- Joins a worm gearbox to the unit that drives it, and backs one of the worm's bearings.
- Datum: the gearbox's end face, on the worm's axis; plus is outward.
- Gearbox: bore 62, four M6 on a 75 circle at 0°, 90° and so on. The bearing's outer ring ends at -13 and must be touched only outside 53 mm diameter.
- Worm: 30 mm diameter, ending at +22. Its seal, 30 x 47 x 7, sits from -4 to +3.
- Driving unit: face at +26.5, flange 120, spigot 80 x 3, four M6 studs on 100 at 45°. They stand 19.5 mm out of that face and take washers (1.6) and nuts (5.2) from behind.
- Loads: 6 kN thrust from the bearing, 20 Nm, and a hanging weight of up to 12 kg centred 200 mm out.
- Oil inside, hosing outside. 4,000 are needed each year.

Two faces, a spigot and a seal seat on one axis suit a die casting that is turned afterwards. A380 is strong enough: the thrust is 1.5 kN for each of the four M6 screws.

The spigot, 61.96 mm across, reaches 13 mm into the gearbox, and its end backs the bearing. The ring from 53 to 62 mm carries 6 kN at about 8 N/mm². A groove of 59 mm round it takes the O-ring. The seal's bore is 47, with a shoulder at +3.

The flange is 9.5 mm thick, so its back stands 17 mm off the gearbox. The studs end 7 mm from the gearbox, so a 5.2 mm nut slips in behind them with 1.8 mm to spare.

The neck has a lobe for each gearbox screw, with its head sunk in a cored well. Pockets between the stud holes avoid thick metal. Two notches in the rim let a lever part the joint.

CAD program (build123d, mm):

```python
"""Input flange."""

from collections import namedtuple
from math import cos, radians, sin, tan
from build123d import *

STOCK, EDGE = 0.5, 0.4  # machining stock on die castings; chamfer of turned edges
PLAY = 0.04
SEAL_LEAD = 1
GROOVE_W = 2.7
GROOVE_DEEP = 1.5
PITCH = {3: 0.5, 4: 0.7, 5: 0.8, 6: 1, 8: 1.25, 16: 1.5, 20: 1.5}
UP, DOWN = (0, 0, 1), (0, 0, -1)
Holes = namedtuple("Holes", "places way d depth thread", defaults=[0])  # thread: the tapped length


def polar(radius, angle):
    return radius * cos(radians(angle)), radius * sin(radians(angle))


def circle_of(d, count, start, z):
    return [(*polar(d / 2, start + 360 * k / count), z) for k in range(count)]


HALF_LONG = 86
CUP_D = 62
CUP_BACK = 73
NECK_CIRCLE = 75
FLANGE_D, FLANGE_CIRCLE, FLANGE_SPIGOT, FLANGE_BACK, FLANGE_FACE, NECK_SEAT = 120, 100, 80, 17, 26.5, 8  # IEC 80 B14
FLANGE_NOTCH = (10.5, 4, 4)
NECK_HOLES = Holes(circle_of(NECK_CIRCLE, 4, 0, NECK_SEAT), DOWN, 6.6, 9)
FLANGE_HOLES = Holes(circle_of(FLANGE_CIRCLE, 4, 45, FLANGE_FACE), DOWN, 6.6, 10)


def outline(points):
    """A face through the points; a third number rounds that corner."""
    with BuildSketch() as flat:
        with BuildLine():
            Polyline([p[:2] for p in points], close=True)
        make_face()
        for x, y, radius in (p for p in points if len(p) == 3):
            fillet(flat.vertices().sort_by_distance((x, y, 0))[0], radius)
    return flat.sketch


def revolved(points, on=Plane.XY):
    """The solid of a section (r, z), turned about the plane's normal."""
    with BuildPart() as solid:
        with BuildSketch(Plane(on.origin, on.x_dir, -on.y_dir)):
            add(outline(points))
        revolve(axis=Axis(on.origin, on.z_dir))
    return solid.part


def steps(z, *rows, bore=False):
    """The profile (r, z) of diameters in a row, each (d, where it ends), with chamfers on the edges that stand out; a cone also has the d at its end."""
    along, out, points = EDGE if rows[-1][1] > z else -EDGE, -1 if bore else 1, []
    before = rows[0][0] - 2 * out
    for (d, end, *cone), after in zip(rows, [*(row[0] for row in rows[1:]), rows[-1][0] - 2]):
        last = cone[0] if cone else d
        points += [(d / 2 - out * EDGE, z), (d / 2, z + along)] if out * (d - before) > 4 * EDGE and not cone else [(d / 2, z)]
        points += [(d / 2, end - along), (d / 2 - EDGE, end)] if d - after > 4 * EDGE and not (bore or cone) else [(last / 2, end)]
        z, before = end, last
    return list(dict.fromkeys(points))


def lead_in(d, mouth, deep):
    """The row of a bore's 20 degree lead-in."""
    return d + 2 * abs(deep) * tan(radians(20)), mouth + deep, d


def spigot(inner, d, end, face, rim):
    """The profile over a spigot's end, along it and out across the face that it stands on."""
    r = (d - PLAY) / 2
    return [(inner, end), (r - EDGE, end), (r, end + (EDGE if face > end else -EDGE)), (r, face), (rim, face)]


def within(profile, on=Plane.XY):
    """All between a profile and its axis: a shaft, or the room of a bore."""
    return revolved([(0, profile[0][1]), *profile, (0, profile[-1][1])], on)


def beyond(profile):
    """The stock outside a spigot's profile."""
    (r0, z0), (r1, z1) = profile[0], profile[-1]
    z = z0 + (2 if z0 > z1 else -2)
    return revolved([(r0, z), *profile, (r1, z)])


def ring(inner, outer, z, high, on=Plane.XY):
    return revolved([(inner / 2, z), (outer / 2, z), (outer / 2, z + high), (inner / 2, z + high)], on)


def drilled(*groups):
    """The room of holes: threads at their major diameter, the core drill beyond."""
    return [Solid.make_cylinder(d / 2, depth + STOCK, Plane(place, z_dir=h.way).offset(-STOCK)) for h in groups for place in h.places
            for d, depth in ([(h.d, h.thread), (h.d - PITCH[h.d], h.depth)] if h.thread else [(h.d, h.depth)])]


def drafted(on, face, high, taper, corner=0):
    """A flat shape raised from a plane, with draft."""
    with BuildPart() as block:
        extrude(face, amount=high, dir=UP)
        draft(block.faces().filter_by(Axis.Z, reverse=True), Plane.XY, taper)
        if corner:
            fillet(block.edges().group_by(Axis.Z)[1], corner)
    return on.location * block.part


def rib(on, at, long, wide, high, taper=1.5, corner=0):
    return drafted(on, Pos(at) * Face.make_rect(long, wide), high, taper, corner)


def under(z):
    return Plane((0, 0, z), (1, 0, 0), DOWN)


def o_groove(d, z):
    return d - 2 * GROOVE_DEEP, d, z - GROOVE_W / 2, GROOVE_W


NECK_TURNED, NECK_GROOVE = spigot(22, CUP_D, CUP_BACK - HALF_LONG, 0, 48), o_groove(CUP_D, -5)
CAGE_ROOM = CUP_BACK - HALF_LONG + 2.5
NECK_BORED = steps(CUP_BACK - HALF_LONG, (53, CAGE_ROOM), lead_in(47, CAGE_ROOM, SEAL_LEAD), (47, 3), bore=True)  # clear of the bearing's cage; seal 30 x 47 x 7
FLANGE_BORED = steps(FLANGE_FACE, (FLANGE_SPIGOT, FLANGE_FACE - 3.5), bore=True)


def lobed_neck(z, d, holes, lobe, long):
    """A flange's neck with a lobe for each screw, hanging from z."""
    with BuildPart() as neck:
        with BuildSketch() as flat:
            Circle(d / 2)
            with Locations([p[:2] for p in holes.places]):
                Circle(lobe)
            fillet(flat.vertices(), 2)
        extrude(amount=long, taper=1.5)
    return under(z).location * neck.part


def flange_pockets(face, inner, outer, deep):
    """Cored pockets between a flange's four bolt holes"""
    with BuildPart() as pockets:
        with BuildSketch() as flat:
            Circle(outer)
            Circle(inner, mode=Mode.SUBTRACT)
            with PolarLocations(inner, 4, 45):
                Rectangle(40, 14, mode=Mode.SUBTRACT)
            fillet(flat.vertices(), 2)
        extrude(amount=deep, taper=4)
    return under(face).location * pockets.part


def screw_wells(holes, d, face):
    """Cored wells for the heads of socket screws"""
    return [Solid.make_cone(d / 2, d / 2 + 0.03 * (face - z), face - z, Plane((x, y, z))) for x, y, z in holes.places]


def input_flange_casting():
    face = FLANGE_FACE + STOCK
    with BuildPart() as flange:
        add(within([(FLANGE_D / 2 - 0.3, FLANGE_BACK, 1), (FLANGE_D / 2, face)]))
        add(lobed_neck(FLANGE_BACK, 75, NECK_HOLES, 10, FLANGE_BACK + STOCK))
        add(within([(31.3, CUP_BACK - HALF_LONG - STOCK), (31.6, -STOCK)]))
        add(within([(39.6, face), (39.4, face - 3.5), (33, face - 3.5), (32, 5.5, 3), (20.3, 5.5), (20, 2.5), (22.9, 2.5), (23.3, CAGE_ROOM - STOCK),
                    (25.9, CAGE_ROOM - STOCK), (26.1, CUP_BACK - HALF_LONG - STOCK)]), mode=Mode.SUBTRACT)
        add(flange_pockets(face, 46, 56, 6.5), mode=Mode.SUBTRACT)
        add(screw_wells(NECK_HOLES, 10.8, face), mode=Mode.SUBTRACT)
        add([rib(under(face), (x * FLANGE_D / 2, 0), 20, *FLANGE_NOTCH) for x in (-1, 1)], mode=Mode.SUBTRACT)  # pry notches
    return flange.part


with BuildPart() as flange:
    add(input_flange_casting())
    add([beyond(NECK_TURNED), within(NECK_BORED), ring(*NECK_GROOVE), ring(2, FLANGE_D + 2, FLANGE_FACE, 1), within(FLANGE_BORED)], mode=Mode.SUBTRACT)
    add(drilled(NECK_HOLES, FLANGE_HOLES), mode=Mode.SUBTRACT)

result = flange.part
```
